Sheets of this shape are stacked into the 4 mm tall iron core of a small brushless motor. The magnets turn round the outside.

- Twelve magnets, 2.9 mm wide, on an inner circle of 13.4 mm diameter.
- The core is bonded on a tube of 5.6 mm diameter with a flat 2.6 mm from its axis. The motor's leads leave on the flat's side, between two coils.
- Nine coils, three phases, of 0.3 mm enamelled wire, wound in place over a 0.1 mm insulating coat.
- Speed under load 48,000 rpm; peak torque 15 mN m.
- The motor is air-cooled and must stay efficient at that speed.
- 800,000 sheets a year.

Twelve poles at 48,000 rpm reverse the iron at 800 x 6 = 4,800 Hz. Eddy loss grows with the square of the thickness, so the sheet is 0.2 mm, twenty to a core; 0.35 mm sheet would lose three times as much that way. Electrical steel is the natural choice. M270-35A is a 0.35 mm grade, so the 0.2 mm strip is ordered as NO20. The quantity calls for a progressive die.

The outside is 13 mm, which leaves 0.2 mm to the magnets. Nine teeth, each 1.4 mm wide, carry the coils. A tooth's flux splits both ways at its root, so the ring inside needs 0.7 mm; it has 0.74 at its thinnest.

The teeth widen into shoes at the rim to gather flux. The 1 mm slot mouths still leave 0.8 mm after coating for the 0.3 mm wire. The bore has 0.04 mm of play for glue, and its flat lies under the middle of a slot, where the leads come out.

CAD program (build123d, mm):

```python
"""Stator lamination."""

import functools
import math
from build123d import *

TUBE_D = 5.6
TUBE_FLAT = 2.6
STATOR_D = 13
LAMINATION_T = 0.2
TEETH, TOOTH_W, YOKE_R, SHOE_R, SLOT_MOUTH = 9, 1.4, 3.6, 5.9, 1
GLUE_PLAY = 0.04


def polar(r, angle, about=(0, 0)):
    return about[0] + r * math.cos(math.radians(angle)), about[1] + r * math.sin(math.radians(angle))


def stator_slot():
    """Corners of one slot between two teeth, with its mouth, pointing along x."""
    half = 180 / TEETH

    def beside_tooth(r):
        return polar(r, half - math.degrees(math.asin(TOOTH_W / 2 / r)))

    side = [beside_tooth(YOKE_R), beside_tooth(SHOE_R), (SHOE_R + 0.15, SLOT_MOUTH / 2), (STATOR_D / 2 + 1, SLOT_MOUTH / 2)]
    return [(x, -y) for x, y in side] + side[::-1]


def stator_bore():
    with BuildSketch() as bore:
        Circle((TUBE_D + GLUE_PLAY) / 2)
        with Locations((TUBE_FLAT + GLUE_PLAY / 2, 0)):
            Rectangle(1, TUBE_D, align=(Align.MIN, Align.CENTER), mode=Mode.SUBTRACT)
    return bore.face()


@functools.cache
def stator_plan():
    with BuildSketch() as plan:
        Circle(STATOR_D / 2)
        add(stator_bore(), mode=Mode.SUBTRACT)
        with PolarLocations(0, TEETH):
            Polygon(*stator_slot(), align=None, mode=Mode.SUBTRACT)
    return plan.face()


@functools.cache
def make_lamination():
    with BuildPart() as lamination:
        extrude(stator_plan(), amount=LAMINATION_T)
    return lamination.part


result = make_lamination()
```
